This part closes the front of a stepper motor and bolts it to a machine, with an 86 mm square flange, a 73 h7 pilot 1.6 mm high and four M6 screws on a 69.6 mm square, whose heads are reached from behind. Measured back from the flange face, it holds a 40 mm ball bearing from 5 to 17 mm with a spring washer in the 1.5 mm before it, lets a 17 mm shaft through, and seats at 16.5 mm on a stator whose 48.15 mm bore it must centre; the windings and their insulator reach 9.1 mm forward from there. Four M4 screws with heads 7 mm wide and 2.6 mm high, 24 and 38.5 mm off the axis in each quarter, clamp the stator from the front and must stay below the flange face; the bearing carries 403 N sideways, the rotor's air gap is 0.075 mm, the case reaches 96 °C, and we need 20,000 a year.

The air gap decides this part. A hub of 48.14 mm enters the stator's bore by 2 mm, and it is turned in one chucking with the 40 mm bearing seat, so both share an axis. The pilot is turned from the other side and needs only 0.04 mm.

At 20,000 a year the rest is die cast in A380 with drafted walls. The floor is 3 mm thick, or 4.6 mm under the pilot, and at least 4 mm of metal surrounds the bearing for its 403 N. The cast faces that locate anything carry about 0.5 mm for the lathe.

Behind the 9.5 mm flange the corners are cut back by 14.5 mm. That leaves 6.3 mm from each hole's centre to the wall, enough for a 10 mm M6 socket head. The clamping screws sit in recesses 4.5 mm deep, so their heads end 1.9 mm below the flange face. The shaft's hole is 18 mm, a gap of 0.5 mm all round.

The part in CadQuery (millimetres):

```python
"""Front bell."""

from math import cos, radians, sin, sqrt, tan
import cadquery as cq

FRAME = 86
HALF = FRAME / 2
LUG = 28.5  # half the width of a side, between the corner recesses
RECESS_R, LUG_R = 5, 2.5
FLANGE_T, FLANGE_R = 9.5, 4
MOUNT_SQUARE, MOUNT_D = 69.6, 6.5  # NEMA 34
PILOT_D, PILOT_H, PILOT_EDGE = 73, 1.6, 0.3  # NEMA 34
DISH_D, DISH_FLOOR_D = 54, 49.5
SHAFT_HOLE_D = 18
BELL_L = 16.5
TIE_OUT = 38.5
TIE_SIDE = 24
TIE_HOLE_D = 4.5
TIE_RECESS_D, TIE_RECESS_DEPTH = 9.2, 4.5
BLEND_R = 1
STOCK = 0.5
DRAFT = 1
CORE_DRAFT = 2
ROOT_R = 1
LEAD_IN = 0.4
ROOM_HALF, ROOM_LUG, ROOM_R = 40, 25.5, 3
BELL_DIAGONAL = 38.5
FRONT_FLOOR = 3
PAD_Y = 38.5  # the top wall is thicker, as in the motor's rear castings, which take screws from above; this one takes none there
HUB_IN, HUB_PLAY, HUB_UNDERCUT = 2, 0.01, 0.6  # the bells' hubs centre in the stator bore
ROTOR_D = 48
AIR_GAP = 0.075
BORE_D = ROTOR_D + 2 * AIR_GAP
BEARING_D = 40
FRONT_SEAT = -3.5
QUARTERS = (0, 90, 180, 270)


def turned(point, angle):
    """A point of the XY plane, turned about the origin."""
    (x, y), a = point, radians(angle)
    return x * cos(a) - y * sin(a), x * sin(a) + y * cos(a)


def lean(length, angle):
    return abs(length) * tan(radians(angle))


TIES = [turned((TIE_SIDE, TIE_OUT), angle) for angle in QUARTERS]


def drafted(outline, z0, z1, angle):
    """A prism from z0 that narrows toward z1."""
    return cq.Workplane("XY", origin=(0, 0, z0)).placeSketch(outline).extrude(z1 - z0, taper=angle)


def cone(diameter, z0, z1, angle):
    """A core pin of that diameter at its tip z0, which widens toward z1."""
    return cq.Solid.makeCone(diameter / 2, diameter / 2 + lean(z1 - z0, angle), abs(z1 - z0),
                             cq.Vector(0, 0, z0), cq.Vector(0, 0, z1 - z0))


def body_outline():
    """The frame's square with its four corner recesses."""
    corners = []
    for quarter in QUARTERS:
        corners += [turned(p, quarter) for p in ((HALF, LUG), (LUG, LUG), (LUG, HALF))]
    inner = cq.selectors.BoxSelector((-LUG - 1, -LUG - 1, -1), (LUG + 1, LUG + 1, 1))
    return (
        cq.Sketch()
        .polygon(corners + corners[:1])
        .vertices(inner)
        .fillet(RECESS_R)
        .reset()
        .vertices(">X or <X or >Y or <Y")
        .fillet(LUG_R)
        .reset()
    )


def room(diagonal, mouth, floor, angle):
    """The hollow of a casting: it leaves metal round the tie screws and a thicker top wall."""
    across = diagonal * sqrt(2)
    corners = []
    for quarter, side in zip(QUARTERS, (PAD_Y, ROOM_HALF, ROOM_HALF, ROOM_HALF)):
        corners += [turned(p, quarter) for p in ((across - ROOM_LUG, ROOM_LUG), (across - side, side), (-ROOM_LUG, side))]
    outline = cq.Sketch().polygon(corners + corners[:1]).vertices().fillet(ROOM_R).reset()
    return drafted(outline, mouth, floor, angle).faces(">Z").edges().fillet(ROOT_R)


def hub(rim, seat, root):
    """The bell's hub, blended into the floor, with its spigot and bearing seat (H6)."""
    spigot, bore, tip, under = (BORE_D - HUB_PLAY) / 2, BEARING_D / 2, rim - HUB_IN, rim + HUB_UNDERCUT
    r_tip = BORE_D / 2 + STOCK
    r_under = r_tip + lean(tip - under, CORE_DRAFT)
    r_root = r_tip + lean(tip - root, CORE_DRAFT)
    points = [
        (0, root + 1), (0, seat), (bore, seat), (bore, tip + LEAD_IN), (bore + LEAD_IN, tip),
        (spigot - LEAD_IN, tip), (spigot, tip + LEAD_IN), (spigot, under), (r_under, under),
        (r_root, root), (r_root + 2, root), (r_root + 2, root + 1),
    ]
    section = (
        cq.Sketch()
        .polygon(points + points[:1])
        .vertices(cq.selectors.NearestToPointSelector((r_root, root, 0)))
        .fillet(ROOT_R)
        .reset()
    )
    return cq.Workplane("XZ").placeSketch(section).revolve(360, (0, 0, 0), (0, 1, 0))


# flange face and pilot
flange = cq.Sketch().rect(FRAME, FRAME).vertices().fillet(FLANGE_R).reset()
pilot = (
    cq.Workplane("XZ")
    .polyline([
        (DISH_FLOOR_D / 2, 0), (PILOT_D / 2, 0), (PILOT_D / 2, PILOT_H - PILOT_EDGE),
        (PILOT_D / 2 - PILOT_EDGE, PILOT_H), (DISH_D / 2, PILOT_H),
    ])
    .close()
    .revolve(360, (0, 0, 0), (0, 1, 0))
)
bell = (
    drafted(flange, -FLANGE_T, 0, DRAFT)
    .union(drafted(body_outline(), -FLANGE_T, -BELL_L, DRAFT))
    .union(pilot)
)
bell = (
    bell.edges("%CIRCLE")
    .filter(lambda e: DISH_FLOOR_D - 1 < 2 * e.radius() < DISH_D + 1)
    .fillet(1.5)
)

mount_pin = cone(MOUNT_D, -FLANGE_T, STOCK, 3)
bell = bell.cut(
    cq.Workplane("XY")
    .rarray(MOUNT_SQUARE, MOUNT_SQUARE, 2, 2)
    .eachpoint(lambda loc: mount_pin.moved(loc))
)

# slots with a round end about the tie screws, which run out at the sides
recess = (
    cq.Workplane("XY", origin=(TIE_SIDE, TIE_OUT + 6, STOCK))
    .slot2D(12 + TIE_RECESS_D, TIE_RECESS_D, 90)
    .extrude(-TIE_RECESS_DEPTH - STOCK, taper=3)
)
for angle in QUARTERS:
    bell = bell.cut(recess.rotate((0, 0, 0), (0, 0, 1), angle))
bell = (
    bell.edges()
    .filter(lambda e: 1 - TIE_RECESS_DEPTH < e.Center().z < -1
            and max(abs(e.Center().x), abs(e.Center().y)) > HALF - 1)
    .fillet(BLEND_R)
)

bell = bell.cut(room(BELL_DIAGONAL, -BELL_L - STOCK, -FRONT_FLOOR, CORE_DRAFT))
bell = bell.union(hub(-BELL_L, FRONT_SEAT, -FRONT_FLOOR))

tie_pin = cone(TIE_HOLE_D, -TIE_RECESS_DEPTH, -BELL_L - STOCK, CORE_DRAFT)
bell = bell.cut(cq.Workplane("XY").pushPoints(TIES).eachpoint(lambda loc: tie_pin.moved(loc)))
bell = bell.cut(cq.Workplane("XY", origin=(0, 0, PILOT_H)).circle(SHAFT_HOLE_D / 2).extrude(-BELL_L))

result = bell
```
